A servo reads its own position from two printed strips on its circuit board. The wiper rides under the moving slider and connects one strip to the other.

Datum: board top under the slider's middle; x along the stroke (mm).
- Slider underside: a flat keel at z 0.95, 1.0 wide, x −1.4 to 1.4, with two plastic pegs of 0.5 at x −0.1 and 0.8 that can be headed over.
- Strips: 0.04 thick, 0.9 wide, centred at y ±0.9; 8.7 long, centred at x 1.04 with the slider at mid-stroke.
- Travel: ±4.05. Contact must never leave the strips.
- Side walls at y ±1.25.

The signal current is tiny, so contact has to be sure in dust and vibration, yet light enough to spare the ink. Damp air; 50,000 a year.

It has to be spring, conductor and contact in one, so I stamp it from phosphor bronze 0.05 mm thick and gold-flash it against tarnish.

A flat tongue, 1.0 mm wide, lies along the keel with two 0.6 mm holes over the pegs. A cross bar at the rear joins it to two arms, and only the tongue is clamped, so bar and arms can flex. Each arm is 0.4 mm wide and centred on its strip, with 0.25 mm of ink to spare on either side. The whole wiper is 2.2 mm wide and clears the walls by 0.15 mm.

On the strips the arms slope down at 27° and touch at x 1.04. The strips reach 4.35 mm each way from there, so 0.3 mm is left at full travel. The tips turn up again and slide both ways without digging in. A 0.12 mm slit splits each arm into two fingers, so that one still touches when the other rides over a grain of dust.

Arms made at 27° would only just reach the ink and press on it with no force, so the first shake would break the contact. I therefore bend each arm 9° further down at its root, to 36° when free, and the model shows it so. Its contact then lies about 0.25 mm lower, and the strip pushes it back up to about 27°, with about 17 mN on each arm.

The model, in FreeCAD:

```python
"""Wiper, as it is when free. A cross bar with a flat tongue, and two arms of two fingers each; the origin is the middle of its rear edge, on top."""

import math
import FreeCAD as App
import Part
from FreeCAD import Vector

SLIDER_L = 2.8
KEEL_W, KEEL_Z = 1, 0.95  # backs only the wiper's tongue, so that cross bar and arms spring freely
STAKE_X = [-0.1, 0.8]
WIPER_T, WIPER_W, WIPER_BEND_R = 0.05, 2.2, 0.3
WIPER_X = -1.35  # its rear edge on the slider
WIPER_BAR, WIPER_ROOT = 0.45, 0.55  # the cross bar, and the flat length before the arms bend down
WIPER_TONGUE_W, WIPER_TONGUE_L, WIPER_HOLE_D = KEEL_W, 2.7, 0.6
WIPER_ROOT_R = 0.09  # between cross bar, tongue and arms
ARM_W, FINGER_SLIT, FINGER_X = 0.4, 0.12, 1.2
ARM_ANGLE, TIP_ANGLE, TIP_L = 27, 25, 0.2  # the angles on the strips
ARM_PRELOAD = 9  # degrees further down when free: 0.25 of travel, 17 mN on each arm
STRIP_Y = (WIPER_W - ARM_W) / 2
STRIP_T = 0.04
ARM_L = (KEEL_Z - STRIP_T - WIPER_T - (2 * WIPER_BEND_R + WIPER_T) * (1 - math.cos(math.radians(ARM_ANGLE)))) / math.sin(math.radians(ARM_ANGLE))


def polar(radius, angle):
    """A vector in the XZ plane, its angle in degrees from +x towards +z."""
    return Vector(radius * math.cos(math.radians(angle)), 0, radius * math.sin(math.radians(angle)))


def line(start, end):
    return Part.LineSegment(start, end).toShape()


def arc(centre, radius, start, end):
    return Part.Arc(*[centre + polar(radius, angle) for angle in (start, (start + end) / 2, end)]).toShape()


middle_r = WIPER_BEND_R + WIPER_T / 2
outer_r = WIPER_BEND_R + WIPER_T
arm_dir = -ARM_ANGLE - ARM_PRELOAD
tip_dir = arm_dir + ARM_ANGLE + TIP_ANGLE

# centres of the two bends, on the side y = -WIPER_W / 2
rear = Vector(0, -WIPER_W / 2, 0)
knee = rear + Vector(WIPER_ROOT, 0, -outer_r)
arm = polar(ARM_L - middle_r * math.radians(ARM_PRELOAD), arm_dir)  # the longer bend takes its length from the arm
heel = knee + polar(2 * middle_r, arm_dir + 90) + arm
tip = polar(TIP_L, tip_dir)

knee_end = arm_dir + 90
heel_start, heel_end = arm_dir - 90, tip_dir - 90
tip_top = heel + polar(WIPER_BEND_R, heel_end)
tip_bottom = heel + polar(outer_r, heel_end)
rear_bottom = rear - Vector(0, 0, WIPER_T)

profile = Part.Wire([
    line(rear, knee + polar(outer_r, 90)),
    arc(knee, outer_r, 90, knee_end),
    line(knee + polar(outer_r, knee_end), heel + polar(WIPER_BEND_R, heel_start)),
    arc(heel, WIPER_BEND_R, heel_start, heel_end),
    line(tip_top, tip_top + tip),
    line(tip_top + tip, tip_bottom + tip),
    line(tip_bottom + tip, tip_bottom),
    arc(heel, outer_r, heel_end, heel_start),
    line(heel + polar(outer_r, heel_start), knee + polar(WIPER_BEND_R, knee_end)),
    arc(knee, WIPER_BEND_R, knee_end, 90),
    line(knee + polar(WIPER_BEND_R, 90), rear_bottom),
    line(rear_bottom, rear),
])
wiper = Part.Face(profile).extrude(Vector(0, WIPER_W, 0))

# the space between the arms, and the slits between the fingers
gap_w = WIPER_W - 2 * ARM_W
wiper = wiper.cut(Part.makeBox(SLIDER_L, gap_w, 2 * KEEL_Z, Vector(WIPER_BAR, -gap_w / 2, -2 * KEEL_Z)))
for y in (-STRIP_Y, STRIP_Y):
    wiper = wiper.cut(Part.makeBox(SLIDER_L, FINGER_SLIT, 2 * KEEL_Z, Vector(FINGER_X, y - FINGER_SLIT / 2, -2 * KEEL_Z)))

tongue = Part.makeBox(WIPER_TONGUE_L - WIPER_BAR, WIPER_TONGUE_W, WIPER_T, Vector(WIPER_BAR, -WIPER_TONGUE_W / 2, -WIPER_T))
wiper = wiper.fuse(tongue).removeSplitter()

root_edges = [
    edge for edge in wiper.Edges
    if abs(edge.CenterOfMass.x - WIPER_BAR) < 1e-6 and abs(edge.tangentAt(edge.FirstParameter).z) > 0.999
]
wiper = wiper.makeFillet(WIPER_ROOT_R, root_edges)

for x in STAKE_X:
    wiper = wiper.cut(Part.makeCylinder(WIPER_HOLE_D / 2, 3 * WIPER_T, Vector(x - WIPER_X, 0, -2 * WIPER_T)))

result = wiper
Part.show(result)
```
